Body of a fan-cooled spindle motor: it holds the wound core, joins two end brackets and sheds 450 W.

Datum: front joint's centre; z rearward, y up, x left seen from the front.

- Front spigot 133.92 x 4 mm; M6 at (−37.5, 65), (65, 37.5), (37.5, −65), (−65, −37.5).
- Rear joint z = 189; spigot 136.1 x 5.4 mm; M6 at (±37.5, ±65).
- 4 mm dowels at (26, −70), both ends.
- Steel core 136.2 mm, z 43 to 183, 30.6 N m; frame reaches 100 °C, core 115 °C.
- Side covers on x = ±77.5: M4 at y = ±37.5, z = 51; spare M6 at z = 179. Their corner walls lie 92.6 mm from the axis.
- Corners free before z = 60 for flange screws, and over the last 12 mm for air.
- Flat top at y = 77.5: terminal box within x = ±40; M8 eyes DIN 580 at x = 36, z = 75 and x = −36, z = 155; 36 kg.
- 2,000 yearly.

Heat and a constant section point to an extrusion: 6063-T6 conducts well and takes thin fins. The section is a 146 mm barrel with flats top and bottom, side bosses for the screws, and 3 mm fins on the sides and in the corners.

The bore is 136 mm, 0.2 mm under the core, so the frame is shrunk on. About 0.1 mm of grip is left hot, enough for the torque without screws. In front the bore narrows to 134 mm, which makes a shoulder for the core at z = 43 and a seat for the front spigot.

Each corner has three fins, 6 mm apart, whose tips stop 2.6 mm short of the covers. They are milled away before z = 66 for the flange screws and after z = 172, so that air can spread before the rear bracket.

The eyes' threads are 14.9 mm deep. Their drilled ends stop about 0.8 mm from the core's seat, so the depth is held closely.

The part in FreeCAD (millimetres):

```python
"""Frame, drawn from its front joint. Stations, and names that end in _AT, count from the motor's flange face, 20 mm in front of that joint."""

import math
import FreeCAD as App
import Part
from FreeCAD import Vector

PITCH = {3: 0.5, 4: 0.7, 5: 0.8, 6: 1, 8: 1.25}
LEAD_IN = 0.5
DOWEL = (26, -70)
DOWEL_D = 4
DOWEL_IN = 8
TIE_X = 37.5
TIE_Y = 65
FRONT_TIES = [(-TIE_X, TIE_Y), (TIE_Y, TIE_X), (TIE_X, -TIE_Y), (-TIE_Y, -TIE_X)]
FRAME_AT = 20
FRAME_END_AT = 209
FRAME_L = FRAME_END_AT - FRAME_AT
HALF, PAD, BOSS_IN, BARREL_R, RIB = 77.5, 45, 28, 73, 10
FIN_T, SIDE_FINS, CORNER_FINS, CORNER_FIN_TIP = 3, (-20.5, -12.5, 12.5, 20.5), (-9, 0, 9), 90
CORNER_FIN_AT, FIN_BLEND = 86, 4
CORNER_FIN_END_AT = 192  # the fins stop short, so that their air passes round the rear bracket's posts
CORNER_R = 9
FRONT_BORE = 134
TIE_DEPTH = 18
REAR_TIES = [(sx * TIE_X, sy * TIE_Y) for sx in (1, -1) for sy in (1, -1)]
EYES, EYE_DEPTH, EYE_MOUTH = [(36, 95), (-36, 175)], 14.9, 10  # for lifting eyes DIN 580 M8, whose shank is 13 long and whose collar is 20 across: x, station
EYE_RUN_OUT = 1.9  # drilled hole under the thread, which ends close over the stator's seat
ROW = 37.5  # the rows of screws on each side lie this far over and under the axis
COVER_SCREWS_AT, COVER_SCREW_DEPTH = (71, 229), 12
BIG_PLUG_AT, BIG_PLUG_SINK_D, BIG_PLUG_SINK, BIG_PLUG_DEPTH = 199, 12, 5, 13  # spare tapped holes under blanking screws
CORE_AT = 63
STATOR_D = 136
AXIS = Vector(0, 0, 1)


def turned(points):
    """A round piece about the z axis, from the (diameter, z) points of its half section."""
    corners = [Vector(d / 2, 0, z) for d, z in points]
    return Part.Face(Part.makePolygon(corners + corners[:1])).revolve(Vector(0, 0, 0), AXIS, 360)


def blind_hole(d, depth, mouth=0, run_out=None):
    """A hole for a thread, down from z = 0: at the major diameter, then the tap drill's run-out and point."""
    core = d - PITCH[d]
    end = depth + (run_out or 2 * PITCH[d])
    top = [(mouth, 0), (d, (d - mouth) / 2)] if mouth else [(d, 0)]
    return turned([(0, 0), *top, (d, -depth), (core, -depth), (core, -end), (0, -end - 0.3 * core)])


def plain_hole(d, depth):
    """A blind hole, down from z = 0, with its lead-in and the drill's point."""
    return turned([(0, 0), (d + 2 * LEAD_IN, 0), (d, -LEAD_IN), (d, -depth), (0, -depth - 0.3 * d)])


def facing(point, outward):
    """The place at this point whose z axis looks outward."""
    return App.Placement(Vector(*point), App.Rotation(AXIS, Vector(*outward)))


def side_places(station, rows=(ROW, -ROW)):
    """The places in the rows on both sides at this station, facing outward."""
    return [facing((side * HALF, y, station - FRAME_AT), (side, 0, 0)) for side in (1, -1) for y in rows]


def top_place(x, z):
    return facing((x, HALF, z), (0, 1, 0))


def at_places(shape, places):
    return [shape.transformed(place.toMatrix()) for place in places]


def inside_corners(shape, r):
    """The upright edges where ribs and pads meet a barrel of this radius."""
    return [e for e in shape.Edges
            if e.BoundBox.ZLength > 1 and abs(math.hypot(e.CenterOfMass.x, e.CenterOfMass.y) - r) < 1e-3]


def bar(x, y, width, height, length, z=0):
    """An upright bar from its low corner, with its long edges rounded."""
    box = Part.makeBox(width, height, length, Vector(x, y, z))
    return box.makeFillet(1, [e for e in box.Edges if e.BoundBox.ZLength > 1])


def frame_body():
    """The barrel with its pads, bosses, ribs and side fins."""
    bars = [bar(-PAD, -HALF, 2 * PAD, 2 * HALF, FRAME_L), bar(-HALF, -RIB / 2, 2 * HALF, RIB, FRAME_L)]
    bars += [bar(-HALF, y, 2 * HALF, PAD - BOSS_IN, FRAME_L) for y in (-PAD, BOSS_IN)]
    bars += [bar(-HALF, y - FIN_T / 2, 2 * HALF, FIN_T, FRAME_L) for y in SIDE_FINS]
    body = Part.makeCylinder(BARREL_R, FRAME_L).multiFuse(bars).removeSplitter()
    corners = [e for e in inside_corners(body, BARREL_R)
               if min(abs(e.CenterOfMass.x), abs(e.CenterOfMass.y)) > PAD - 1]
    return body.makeFillet(CORNER_R, corners)


def corner_fins():
    """One corner's fins, from their fronts; both ends blend into the hollow that they stand in."""
    length, sunk = CORNER_FIN_END_AT - CORNER_FIN_AT, 0.02
    clearing = Part.makeBox(HALF, HALF, length, Vector(PAD - sunk, PAD - sunk, 0))
    clearing = clearing.cut(Part.makeCylinder(BARREL_R - sunk, length))
    clearing = clearing.makeFillet(CORNER_R + sunk, inside_corners(clearing, BARREL_R - sunk))
    clearing = clearing.makeFillet(FIN_BLEND, [e for e in clearing.Edges if e.BoundBox.ZLength < 1])
    ends = [clearing.translated(Vector(0, 0, z)) for z in (-length, length)]
    fins = []
    for y in CORNER_FINS:
        fin = bar(STATOR_D / 2, y - FIN_T / 2, CORNER_FIN_TIP - STATOR_D / 2, FIN_T, length + 2 * FIN_BLEND, -FIN_BLEND)
        fin = fin.rotated(Vector(0, 0, 0), AXIS, 45)
        for end in ends:
            fin = fin.cut(end)
        fins.append(fin)
    return fins


shoulder, seat = CORE_AT - FRAME_AT, STATOR_D
fins = [fin.translated(Vector(0, 0, CORNER_FIN_AT - FRAME_AT)) for fin in corner_fins()]
frame = frame_body().multiFuse([fin.rotated(Vector(0, 0, 0), AXIS, angle) for angle in (0, 90, 180, 270) for fin in fins])
frame = frame.removeSplitter()
frame = frame.cut(turned([(0, 0), (FRONT_BORE + 2 * LEAD_IN, 0), (FRONT_BORE, LEAD_IN), (FRONT_BORE, shoulder), (seat, shoulder),
                          (seat, FRAME_L - LEAD_IN), (seat + 2 * LEAD_IN, FRAME_L), (0, FRAME_L)]))

ties = [facing((*p, 0), (0, 0, -1)) for p in FRONT_TIES] + [facing((*p, FRAME_L), (0, 0, 1)) for p in REAR_TIES]
holes = at_places(blind_hole(6, TIE_DEPTH), ties)
holes += at_places(blind_hole(8, EYE_DEPTH, EYE_MOUTH, EYE_RUN_OUT), [top_place(x, at - FRAME_AT) for x, at in EYES])
holes += at_places(blind_hole(4, COVER_SCREW_DEPTH), side_places(COVER_SCREWS_AT[0]))
sink = Part.makeCylinder(BIG_PLUG_SINK_D / 2, BIG_PLUG_SINK, Vector(0, 0, -BIG_PLUG_SINK))
holes += at_places(sink, side_places(BIG_PLUG_AT))
holes += at_places(blind_hole(6, BIG_PLUG_DEPTH), side_places(BIG_PLUG_AT))
holes += at_places(plain_hole(DOWEL_D, DOWEL_IN + 1), [facing((*DOWEL, 0), (0, 0, -1)), facing((*DOWEL, FRAME_L), (0, 0, 1))])
for hole in holes:
    frame = frame.cut(hole)

result = frame.removeSplitter()
Part.show(result)
```
